In a powered walking frame, this part joins two horizontal crossbars to the upright post behind the wearer. Datum: the point where the crossbars' common axis meets the post's axis.

- Crossbars: spigots 24.97 mm across and 38 long, ends 20 mm either side of the datum. They are bored 12.7 mm, widening to 19 at the mouth, and each has a 6 mm dowel hole fore and aft, 14 mm from its end, reamed together with the fitting's. Each passes on up to 82 N m of twist, at which the hip's brake slips, and about 70 N m of bending.
- Post: tube 25.4 mm outside, 20.2 inside, its foot 14 mm below the datum. It has a 6.1 mm hole fore and aft and a 12 mm hole crosswise, both at datum height. It brings up to 164 N m of fore-and-aft bending, with both hips braked.
- A wire braid comes down the post and forks into two of 6 mm, one into each crossbar. Someone must be able to reach them at the turn.
- The post must come out again; the crossbars stay for good.
- Indoor use, two a year.

Three tubes meet at right angles with wires inside, so I mill the fitting from 7075-T6 plate: a drum 60 mm across and 36 high, with a 32 mm sleeve through it.

The crossbars are bonded into sockets 25 mm wide and 38 deep. A twist of 82 N m is 6.6 kN at the bond's radius, over 2,985 mm², or 2.2 MPa. Holes for 6 mm dowels, 14 mm from each socket's floor, lock the bond.

The post stands 32 mm deep in a socket bored to 25.43 mm. An M6 screw from the front holds it: the hole is close-fitting up to the post's axis and threaded behind it, and the head sinks into a counterbore.

A 14 mm cross passage takes the braids from post to crossbars. A 19 mm hole from below opens onto the turn, with a 20 mm seat for a plug. Left sharp, the inside edges of both could chafe through the wires, so the passage's outer ends and the hole's upper rim are rounded by hand to a 1 mm radius before the crossbars are bonded in, as these shut off the outer ends. The passage's inner ends can stay sharp: the post's 12 mm hole is 1 mm smaller all round and keeps the braids off them. There the braids bend over the post's own edges, and I ask its designer to round those to 1 mm too.

The part in CadQuery (millimetres):

```python
"""Centre fitting."""

import cadquery as cq

SLIP = 0.03  # the post's play in its socket
TIGHT = 0.02  # holes for pressed pins are so much under size
LEAD = 0.5  # lead-in chamfer
BREAK = 0.3  # lead-in of small holes and pins
EDGE = 1  # chamfer of outside edges
COUNTERBORE = {4: 8, 6: 11}
CROSS_BOLT, CROSS_HOLE = 6, 6.1  # bolts through tubes sit in close holes
TUBE_D = 25.4
SOCKET_D, SOCKET_DEPTH = 25, 38
POST_SOCKET_D = TUBE_D + SLIP  # bored to suit the ground tube, which is too long for the lathe
SLEEVE_D = 32
BAR_PIN_D = 6
BAR_PIN_AT = 14
ACCESS_D = 19
PLUG_D = 20
PLUG_T = 1.8
HUB_D, HUB_H, HUB_FLAT, HUB_REACH = 60, 36, 23.5, 58
HUB_POST_DEPTH = 32
HUB_SCREW_SEAT = 23  # in front of the post's axis
WIRE_WAY = 14
WIRE_EDGE = 1  # radius of the edges that the braids can touch, rounded by hand
BAR_FROM = HUB_REACH - SOCKET_DEPTH
ORIGIN = (0, 0, 0)


def is_wire_edge(edge):
    """The round edges of the wires' passage, and the upper one of the access hole."""
    if edge.geomType() != "CIRCLE":
        return False
    if abs(edge.radius() - WIRE_WAY / 2) < 0.001:
        return True
    return abs(edge.radius() - ACCESS_D / 2) < 0.001 and edge.Center().z > PLUG_T + 0.5 - HUB_H / 2


hub = (
    cq.Workplane("XY")
    .circle(HUB_D / 2)
    .extrude(HUB_H / 2, both=True)
    .intersect(cq.Workplane("XY").box(2 * HUB_FLAT, HUB_D, HUB_H))  # flats under the sleeves
    .faces("|Z")
    .edges()
    .chamfer(EDGE)
)

sleeve = cq.Workplane("YZ").circle(SLEEVE_D / 2).extrude(HUB_REACH, both=True)
hub = hub.union(sleeve).faces("<X or >X").edges().chamfer(EDGE)

for side in ("<X", ">X"):
    hub = (
        hub.faces(side)
        .workplane(origin=ORIGIN)
        .hole(SOCKET_D, SOCKET_DEPTH)
        .faces(side)
        .edges(cq.selectors.RadiusNthSelector(0))
        .chamfer(LEAD)
    )

bar_pins = (
    cq.Workplane("XZ")
    .pushPoints([(BAR_FROM + BAR_PIN_AT, 0), (-BAR_FROM - BAR_PIN_AT, 0)])
    .circle((BAR_PIN_D - TIGHT) / 2)
    .extrude(HUB_D / 2, both=True)
)
hub = hub.cut(bar_pins)

hub = (
    hub.faces(">Z")
    .workplane(origin=ORIGIN)
    .hole(POST_SOCKET_D, HUB_POST_DEPTH)
    .faces(">Z")
    .edges(cq.selectors.RadiusNthSelector(0))
    .chamfer(LEAD)
)
hub = (
    hub.faces("<Z")
    .workplane(origin=ORIGIN)
    .cboreHole(ACCESS_D, PLUG_D, PLUG_T, HUB_H / 2)
    .faces("<Z")
    .edges(cq.selectors.RadiusNthSelector(0))
    .chamfer(BREAK)
)

wire_way = cq.Workplane("YZ").circle(WIRE_WAY / 2).extrude(HUB_REACH, both=True)
hub = hub.cut(wire_way).edges().filter(is_wire_edge).fillet(WIRE_EDGE)  # the post covers the passage's inner ends

hub = (
    hub.cut(cq.Workplane("XZ").circle(CROSS_BOLT / 2).extrude(HUB_D / 2, both=True))
    .cut(cq.Workplane("XZ").circle(CROSS_HOLE / 2).extrude(HUB_D / 2))
    .cut(
        cq.Workplane("XZ")
        .workplane(offset=HUB_SCREW_SEAT)
        .circle(COUNTERBORE[CROSS_BOLT] / 2)
        .extrude(HUB_D / 2 - HUB_SCREW_SEAT)
    )
)

result = hub
```
